Seal and guide a 16 mm hydraulic rod where it leaves the bottom of a hollow shaft. The shaft's lower end is zero, and up is positive.

The shaft offers a 27 mm seal bore to 6 mm, an M26 x 1 thread to 17 mm, and a 24 mm bore to 40.5 mm. There the 20 mm cylinder begins, and the piston comes down to that height. Oil for the rod side enters the 24 mm bore at 38.5 mm, through two 2.5 mm holes on opposite sides, at up to 207 bar.

A clamp block surrounds the shaft's end. Your part must also push that block up against its shoulder: the block has a recess, 37 mm across, from -5.5 up to a face at -0.5. Nothing may hang below -5.5.

In a stall the rod's eye is pushed sideways with 1.3 kN, as far down as -101 mm. Seawater and grit lie outside. We need 30 a year.

Side load decides the layout. The guides should stand far apart, with the first as near the eye as possible. I put two 4 mm guide rings at 2.5 and 30.5 mm. If they alone resist, the lower one takes 1.3 x (103.5 + 28)/28 = 6.1 kN, or 95 MPa on 16 x 4 mm. That is high for a guide ring, and is to be tested.

The part is turned from 6061-T6 and anodised. The bore is 16.3 mm, so the rings touch the rod and the aluminium doesn't. A wiper sits at the outer face and a U-cup between the guides.

The 36 mm head, 5 mm thick, fills the recess and holds the block up. The thread stops short of the shaft's, so the head tightens first. An O-ring at the mouth keeps the sea out of the thread. The top 4 mm is reduced to 19 mm, so oil from the side holes can flow round it to the rod. Two 3 mm holes take a pin spanner.

The model, in FreeCAD:

```python
"""Tilt gland. Up is +Z, and the shaft's lower end, the brief's zero, lies at z = -169.5."""

import math
import FreeCAD as App
import Part
from FreeCAD import Vector

FIT = 0.06  # play in the shaft's bores, taken off the gland
LEAD = 0.5  # lead-in chamfer
DRILL_POINT = 118
GROOVE_DEPTH = 2
GROOVE_W = 3.4
GUIDE_T, GUIDE_W = 1.5, 4  # groove of the split guide rings
LAND_GAP = 0.3  # on the diameter: the guide rings bear, and the lands beside them stand clear and keep their anodising
ROD_D = 16
BARREL_MOUTH = 6
ROD_SEAL, WIPER = (22, 4), (22, 3)  # outside, height
WIPER_MOUTH = 18.5
SEAL_PLAY = 0.5
WIPER_AT = 1.5
SPANNER_HOLE = 3
SPANNER_DEPTH = 3
SPANNER_CIRCLE = 28
SHAFT_FOOT = -169.5
TILT_SEAL, TILT_THREAD, TILT_TAPPED, TILT_RUN_OUT = 27, 26, 17, 2.5  # the ring sits at the mouth, so the thread lies in oil and the ring never passes it
TILT_GLAND_D, TILT_GLAND_HEAD, TILT_GLAND_TOP, TILT_NOSE_D, TILT_GLAND_NOSE = 36, 5, -129, 19, 4
TILT_SEAL_AT, TILT_GUIDES = 13.5, (8, 36)  # from the gland's face: the first guide is as near to the eye as it can be
TILT_MOUTH_D = 24  # the gland's pilot: wide enough for the piston's seal to pass the oil holes untouched
CLAMP_TOP = -150
CLAMP_H = 25
CLAMP_FOOT = CLAMP_TOP - CLAMP_H
CLAMP_SEAT = CLAMP_FOOT + TILT_GLAND_HEAD
SIDES = (-1, 1)


def steps(*lengths):
    """A turned shape along Z, from lengths (diameter, from, to)."""
    cylinders = [Part.makeCylinder(d / 2, end - start, Vector(0, 0, start)) for d, start, end in lengths]
    return cylinders[0].multiFuse(cylinders[1:]).removeSplitter()


def band(inside, outside, middle, width=GROOVE_W):
    """A groove between two diameters."""
    low = Vector(0, 0, middle - width / 2)
    return Part.makeCylinder(outside / 2, width, low).cut(Part.makeCylinder(inside / 2, width, low))


def ring_groove(bore, middle):
    """An O-ring's groove in a shaft that seals in this bore."""
    return band(bore - 2 * GROOVE_DEPTH, bore + 1, middle)


def rims(shape, *spots):
    """The circular edges round Z at spots (diameter, z)."""
    circles = [e for e in shape.Edges if isinstance(e.Curve, Part.Circle)]
    return [e for e in circles if any(abs(2 * e.Curve.Radius - d) < 1e-3 and (e.Curve.Center - Vector(0, 0, z)).Length < 1e-3 for d, z in spots)]


def point_of(d):
    return d / 2 / math.tan(math.radians(DRILL_POINT / 2))


def drilled(d, depth):
    """A drilled hole with its point, from the origin up."""
    return Part.makeCylinder(d / 2, depth).fuse(Part.makeCone(d / 2, 0, point_of(d), Vector(0, 0, depth)))


GLAND_BORE = ROD_D + LAND_GAP


def gland_grooves(seal, guides):
    """For wiper, rod seal and guide rings, as (diameter, from, to) from the gland's face."""
    seals = [(d, at, at + h + SEAL_PLAY) for (d, h), at in ((WIPER, WIPER_AT), (ROD_SEAL, seal))]
    return seals + [(ROD_D + 2 * GUIDE_T, at - GUIDE_W / 2, at + GUIDE_W / 2) for at in guides]


TILT_GROOVES = gland_grooves(TILT_SEAL_AT, TILT_GUIDES)


def rod_way(length, grooves):
    """The bore of a gland from its outer face on z = 0 upward, with its grooves and two spanner holes."""
    way = steps((GLAND_BORE, 0, length), (WIPER_MOUTH, 0, WIPER_AT), *grooves)
    holes = [drilled(SPANNER_HOLE, SPANNER_DEPTH).translated(Vector(0, s * SPANNER_CIRCLE / 2, 0)) for s in SIDES]
    return way.multiFuse(holes)


TILT_THREAD_Z = (CLAMP_SEAT + LEAD + BARREL_MOUTH, SHAFT_FOOT + TILT_TAPPED - TILT_RUN_OUT)  # the gland's; the shaft's goes further, so that the gland tightens on its head
TILT_RING_Z = TILT_THREAD_Z[0] - GROOVE_W / 2

(start, end), nose = TILT_THREAD_Z, TILT_GLAND_TOP - TILT_GLAND_NOSE
gland = steps(
    (TILT_GLAND_D, CLAMP_FOOT, CLAMP_SEAT),
    (TILT_SEAL - FIT, CLAMP_SEAT, start),
    (TILT_THREAD, start, end),
    (TILT_MOUTH_D - FIT, end, nose),
    (TILT_NOSE_D, nose, TILT_GLAND_TOP),
)
gland = gland.cut(ring_groove(TILT_SEAL, TILT_RING_Z))
gland = gland.cut(rod_way(TILT_GLAND_TOP - CLAMP_FOOT, TILT_GROOVES).translated(Vector(0, 0, CLAMP_FOOT))).removeSplitter()
gland = gland.makeChamfer(LEAD, rims(gland, (TILT_GLAND_D, CLAMP_FOOT), (TILT_THREAD, end), (TILT_MOUTH_D - FIT, nose)))

result = gland
Part.show(result)
```
